A mecanum wheel for a toy car carries nine free rollers between two hub halves. Design the half for one hand of wheel; two identical pieces, face to face, must make the hub.

Datum: the wheel's axis and middle plane.
- Roller pins: steel, 2 mm diameter, 30 ± 0.1 mm long, centred on a 26 mm radius every 40°, at 45° to the axis. Seen from outside the half, the near end leans anticlockwise.
- Rollers: 26.5 mm long over their noses, 12 mm thick in the middle, 9.1 mm at the ends. They reach a 32 mm radius and must touch the floor alone.
- A tube under the rollers, 25 mm long, 38.8 mm outside and 36.4 mm inside at its ends, 39.3 mm and 35.9 mm at its middle, centres both halves.
- Drive: a 4.75 mm cross axle with arms 1.84 mm thick, ending 5.25 mm from the middle plane, up to 0.3 N·m.
- The chassis begins 18.1 mm from the middle plane.
- Rollers must be replaceable, and must stay put while the wheel is being closed.
- 20,000 a year.

Since two equal pieces must close on each other, every joint feature has its partner across the flip axis: two screw bosses face two clearance holes, and two pegs face two holes. One ABS injection mould then makes the whole hub, and the screws let a worn roller out.

The pins' pockets open toward the middle plane, along the wheel's axis, so the mould needs no slides. Each pinches its pin by 0.04 mm behind a flared mouth. The nine rollers therefore stand in one half while the other goes on. A pin has 0.4 mm of spare length and can't hold the halves apart.

The flange is folded to follow the rollers, about 1.6 to 2.8 mm thick, instead of a solid ring that would sink. Its rim stays within 30.4 mm radius, 1.6 mm inside the rollers' reach.

The centre boss has a blind cross socket, 7.8 mm deep. Its floor lies 5.25 mm from the middle plane, so the axle's end sets the wheel's place. The face at 14.5 mm clears the chassis by 3.6 mm.

The part in build123d (millimetres):

```python
"""Right hub half."""

import math
from build123d import *

GRID = 8
DRAFT, FULL_DRAFT = 0.6, 1.2
SOCKET_D, SOCKET_FREE, SOCKET_ARM = 4.67, 4.85, 1.88  # a cross hole is 0.08 tight over one arm and free over the other, so its wall springs oval (9 to 18 MPa)
WHEEL_R = 32
WHEEL_WIDE = 29
TRACK = 124
ROLLERS, ROLLER_AT, ROLLER_ANGLE = 9, 26, 45
ROLLER_LONG = 26
CORE_NOSE = 0.25
ROLLER_PIN_D = 2
ROLLER_PIN_LONG = 30
PIN_END_PLAY, PIN_PINCH, PIN_FLARE = 0.4, 0.04, 0.35  # a roller pin's pockets: spare length, grip across the pin, lead-in a side
SEAT = ROLLER_LONG / 2 + CORE_NOSE + 0.15  # from a roller's middle to the flange
RAMP_ANGLE, RAMP_AT = 30, 8.6  # the flange's slope beside a roller, and its distance from the roller's middle
FLANGE, SEAT_WALL, TOOTH_TIP = 1.6, 2.8, 5.9
TOOTH_BLEND, BAY_BLEND, DIMPLE_BLEND = 2, 1.2, 1  # the flange's zigzag is rounded at its tips, in its valleys and toward its face
SCALLOP = [(28.4, 11), (30.2, 18), (30.4, 24), (29.2, 30)]  # the rim over one roller: radius, degrees
BEVEL_FROM, BEVEL = 10.5, 2.4  # the rim falls away toward the wheel's face
DRUM_R, DRUM_WALL, DRUM_LONG, HUB_WALL, BOSS_D = 19.4, 1.2, 25, 1.5, 7.8
HUB_SCREW_AT, HUB_PEGS, HUB_PEG_D = 11.5, (14, -9), 2.5
SCREW_D = 2.6
PILOT = 2
CASE_WIDE = 23.9
SOCKET_DEEP = 11
MOTOR_X = 12.05
WHEEL_AXLE = 4  # modules; it stands on the floors of the motor's socket and the wheel's, and so sets the track
AXLE_FROM = MOTOR_X + CASE_WIDE - SOCKET_DEEP
AXLE_TO = AXLE_FROM + WHEEL_AXLE * GRID - 0.2
RIGHT = (1, 0, 0)
DOWN = (0, 0, -1)
ON_FLOOR = (Align.CENTER, Align.CENTER, Align.MIN)


def polar(radius, degrees, start=(0, 0)):
    return (start[0] + radius * math.cos(math.radians(degrees)), start[1] + radius * math.sin(math.radians(degrees)))


def slope(height, degrees=DRAFT):
    return height * math.tan(math.radians(degrees))


def cross(across, arm, other=None):
    """Section of a cross axle or a cross hole; other: the size over the arm along y, if it differs."""
    with BuildSketch() as section:
        for size, turn in ((across, 0), (other or across, 90)):
            with BuildSketch(mode=Mode.PRIVATE) as strip:
                Circle(size / 2)
                Rectangle(size + 1, arm, rotation=turn, mode=Mode.INTERSECT)
            add(strip.sketch)
    return section.sketch


def cross_socket(deep):
    """The room of a cross hole from z = 0 up: a lead-in at its mouth, draft to its far end, and two straight lands that grip."""
    with BuildPart() as lands:
        with BuildSketch(Plane.XZ):
            Polygon((SOCKET_D / 2 + 0.3, -0.1), (SOCKET_D, -0.1), (SOCKET_D, deep + 1), (SOCKET_D / 2, deep + 1), (SOCKET_D / 2, 0.5), align=None)
        revolve(axis=Axis.Z)
        Box(2 * SOCKET_D, SOCKET_ARM + 0.7, 4 * deep, mode=Mode.INTERSECT)
    with BuildPart() as room:
        extrude(cross(SOCKET_FREE + 2 * slope(deep), SOCKET_ARM + 2 * slope(deep)), amount=deep, taper=DRAFT)
        add(lands.part, mode=Mode.SUBTRACT)
        Cone(1.9, 1.2, 0.5, align=ON_FLOOR)
    return room.part


def cored(d, deep):
    """The room of a core pin that stands on z = 0 with that diameter and widens toward its mouth."""
    with BuildPart() as room:
        Cone(d / 2, d / 2 + slope(deep), deep, align=ON_FLOOR)
    return room.part


def roller_bays(hand, seat_more=0.0, ramp_more=0.0, cap=WHEEL_WIDE / 2 - FLANGE):
    """The nine V-shaped rooms of the rollers in a hub half, blended into one another; with more, grown by that much."""
    seat = lambda z: ((SEAT + seat_more) - z * math.cos(math.radians(ROLLER_ANGLE))) / math.sin(math.radians(ROLLER_ANGLE))
    ramp = lambda z: (z * math.cos(math.radians(RAMP_ANGLE)) - RAMP_AT - ramp_more) / math.sin(math.radians(RAMP_ANGLE))
    with BuildPart() as bays:
        with BuildSketch(Plane.YZ.offset(DRUM_R - 6)) as vee:
            Polygon(*[(hand * t, z) for t, z in ((ramp(3), 3), (seat(3), 3), (seat(cap), cap), (ramp(cap), cap))][::hand], align=None)
            fillet(vee.vertices().group_by(Axis.Y)[-1], BAY_BLEND)
        bay = extrude(amount=WHEEL_R - DRUM_R + 9, mode=Mode.PRIVATE)
        with PolarLocations(0, ROLLERS):
            add(bay)
        Cylinder(WHEEL_R + 1, 2 * WHEEL_WIDE, rotation=(0, 0, hand * 10), mode=Mode.INTERSECT)
        Cylinder(DRUM_R - 1, 2 * WHEEL_WIDE, rotation=(0, 0, hand * 19), mode=Mode.SUBTRACT)
        fillet([e for e in bays.edges().filter_by(GeomType.LINE) if 0.05 < abs(e.tangent_at().Z) < 0.5], TOOTH_BLEND)
    return bays.part


def boss_hollow(more=0.0):
    """A hub's centre boss is cored out under the floor of its socket."""
    deep, radius = TRACK / 2 - AXLE_TO - HUB_WALL + more, BOSS_D / 2 - HUB_WALL + more
    with BuildPart() as room:
        Cone(radius + slope(deep, FULL_DRAFT), radius, deep, align=ON_FLOOR)
    return room.part


hand = 1

face, pitch, cup = WHEEL_WIDE / 2, 360 / ROLLERS, DRUM_R - DRUM_WALL - 0.03
lean, boss = math.radians(ROLLER_ANGLE), TRACK / 2 - AXLE_TO + GRID - 0.2
on_pin = lambda along, above: (hand * (along * math.sin(lean) - above * math.cos(lean)), along * math.cos(lean) + above * math.sin(lean))
with BuildPart() as dimples:  # the flange is corrugated: its outside follows its inside
    with Locations((0, 0, 5)):
        Cylinder(WHEEL_R, face, align=ON_FLOOR)
        Cone(DRUM_R + 3.5, DRUM_R + 0.5, face, align=ON_FLOOR, mode=Mode.SUBTRACT)
    add(roller_bays(hand, SEAT_WALL, FLANGE + 0.3, face + 0.5), mode=Mode.SUBTRACT)
with BuildPart() as pocket:  # open along the wheel's axis; it pinches a pin's end, so that the rollers stand in one half while the other goes on
    end, side = (ROLLER_PIN_LONG + PIN_END_PLAY) / 2, ROLLER_PIN_D / 2 + 0.02
    jaw, jaw_z = (ROLLER_PIN_D - PIN_PINCH) / 2, on_pin(SEAT + 0.8, 0)[1]
    with BuildSketch(Plane.XZ):
        with Locations((ROLLER_AT, 0)):
            Trapezoid(2 * (jaw + slope(jaw_z, FULL_DRAFT)), face, 90 - FULL_DRAFT, align=(Align.CENTER, Align.MIN))
    extrude(amount=WHEEL_R, both=True)
    with BuildSketch(Plane((ROLLER_AT, *on_pin(0, -0.7)), RIGHT, (0, *on_pin(0, -1)))):  # the flare of its mouth
        Polygon(*[(x, -hand * along) for x, along in ((-jaw - PIN_FLARE - 0.1, SEAT - 0.1), (jaw + PIN_FLARE + 0.1, SEAT - 0.1), (jaw - 0.1, SEAT + PIN_FLARE + 0.1), (0.1 - jaw, SEAT + PIN_FLARE + 0.1))][::-hand], align=None)
    extrude(amount=5)
    with BuildSketch(Plane.YZ.offset(ROLLER_AT)):
        Polygon(*[on_pin(SEAT - 1, side), (on_pin(end, -side)[0] + hand * slope(4.5, 8), 5.5), on_pin(end, -side), on_pin(end, side)][::hand], align=None)
    extrude(amount=4 * side, both=True, mode=Mode.INTERSECT)
with BuildPart() as hub:
    for z, less in ((TOOTH_TIP, 0), (BEVEL_FROM, 0.15), (face, BEVEL)):
        with BuildSketch(Plane.XY.offset(z)) as rim:
            Polygon(*[polar(r - less, hand * (a + k * pitch)) for k in range(ROLLERS) for r, a in SCALLOP][::hand], align=None)
            fillet(rim.vertices(), 2)
    loft(ruled=True)
    add(dimples.part, mode=Mode.SUBTRACT)
    add(roller_bays(hand), mode=Mode.SUBTRACT)
    fillet([e for e in hub.edges().group_by(Axis.Z)[-1] if min(math.hypot(v.X, v.Y) for v in e.vertices()) < DRUM_R + 3], DIMPLE_BLEND)
    Cone(DRUM_R + 0.05 + slope(DRUM_LONG / 2, FULL_DRAFT), DRUM_R + 0.05, DRUM_LONG / 2 + 0.05, align=ON_FLOOR, mode=Mode.SUBTRACT)  # the drum's groove
    Cone(cup - slope(face - 1, FULL_DRAFT), cup, face - 1, align=ON_FLOOR)
    with PolarLocations(0, ROLLERS):
        add(pocket.part, mode=Mode.SUBTRACT)
    with Locations((0, 0, HUB_WALL)):
        Cone(cup - HUB_WALL - slope(face, FULL_DRAFT), cup - HUB_WALL, face, align=ON_FLOOR, mode=Mode.SUBTRACT)
    # Centre boss, spokes and screw bosses
    Cone(BOSS_D / 2 + slope(boss, FULL_DRAFT), BOSS_D / 2, boss, align=ON_FLOOR)
    with BuildSketch(Plane.XY.offset(1)):
        Rectangle(2 * cup - HUB_WALL, 1.1)
        Rectangle(2 * cup - HUB_WALL, 1.1, rotation=45)
    extrude(amount=4.5, taper=DRAFT)
    add(boss_hollow(), mode=Mode.SUBTRACT)
    with PolarLocations(HUB_SCREW_AT, 2, 45):
        Cone(SCREW_D + slope(GRID, FULL_DRAFT), SCREW_D, GRID - 1, align=ON_FLOOR)
        add(cored(PILOT, GRID - 1), mode=Mode.SUBTRACT)
    with PolarLocations(HUB_SCREW_AT, 2, -45):
        Hole(SCREW_D / 2 + 0.1)
    with Locations(*[(0, -y) for y in HUB_PEGS]):
        Hole(HUB_PEG_D / 2 + 0.05)
    with Locations(*[(0, y, -HUB_WALL) for y in HUB_PEGS]):
        Cylinder(HUB_PEG_D / 2, HUB_WALL, align=ON_FLOOR)
    chamfer(hub.edges().group_by(Axis.Z)[0], 0.3)
    with Locations(Plane((0, 0, boss), RIGHT, DOWN)):  # blind: the wheel is pushed on until the axle meets its floor
        add(cross_socket(GRID - 0.2), mode=Mode.SUBTRACT)

result = hub.part
```
